Two bays of a cable trough beside a greenhouse track must lie 48 mm higher than the rest, and this part holds them up. It stands on a steel arm of 40 × 40 × 1.5 mm tube, whose top is flat for 34 mm between its rounded edges, and carries a 1.5 mm aluminium floor. Two bays can end on one arm, so each has 20 mm of its width. Four parts carry a bay, centred 20 mm each side of the trough's middle. An M6 screw passes down through two of the four and clamps floor to arm with up to 6 kN; a loaded bay weighs only about 75 N. It is always damp there. The yearly need is 80.

The screw's clamp force sets the strength, not the trough. A piece of 20 × 20 × 2 mm steel tube has about 134 mm² of section, so even the whole 6 kN gives 45 MPa against a yield of 235 MPa.

The floor and the arm's wall cannot bear that force over an open bore. The screw's head is 10.5 mm wide and its nut 10 mm, and both pull on 1.5 mm of metal over the 16 mm bore, which alone would bend into it at about 3 kN. So each riser with a screw takes a loose stainless tube round it, 12 mm outside, 7 mm inside and 48 mm long; its 75 mm² take 6 kN at 80 MPa, and it stands wholly on the flat of the arm. This tube is a piece of its own, four for the two bays, and is asked of the designer of the trough's fastenings, which still lack it. It must be dropped in before the trough is laid on.

The square tube fills the 20 mm that each bay has on the arm, and its 16 mm bore lets the M6 screw and the loose tube round it through without drilling. All eight are alike, with or without a screw.

It is sawn square to 48 mm, which is the whole step in height, and tumbled to take off the burr. It is welded to the arm, so that it cannot be lost or fitted askew when the trough goes on, and the two are galvanised together against the damp. Its outer wall stands over the arm's rounded edge, and the weld fills the gap there.

The model, in FreeCAD:

```python
"""Trough riser."""

import FreeCAD as App
import Part
from FreeCAD import Vector

RISER = (20, 20, 2)  # the bore leaves room for a loose tube round the screw
GLIDE = 48


def slab(width, height, start, end, radius=3):
    box = Part.makeBox(width, height, end - start, Vector(-width / 2, -height / 2, start))
    uprights = [e for e in box.Edges if abs(e.Vertexes[0].Z - e.Vertexes[-1].Z) > 1e-6]
    return box.makeFillet(radius, uprights)


def box_tube(section, length):
    """Rectangular tube from z = 0."""
    width, depth, wall = section
    outside = slab(width, depth, 0, length, 2 * wall)
    bore = slab(width - 2 * wall, depth - 2 * wall, 0, length, wall)
    return outside.cut(bore)


result = box_tube(RISER, GLIDE)
Part.show(result)
```
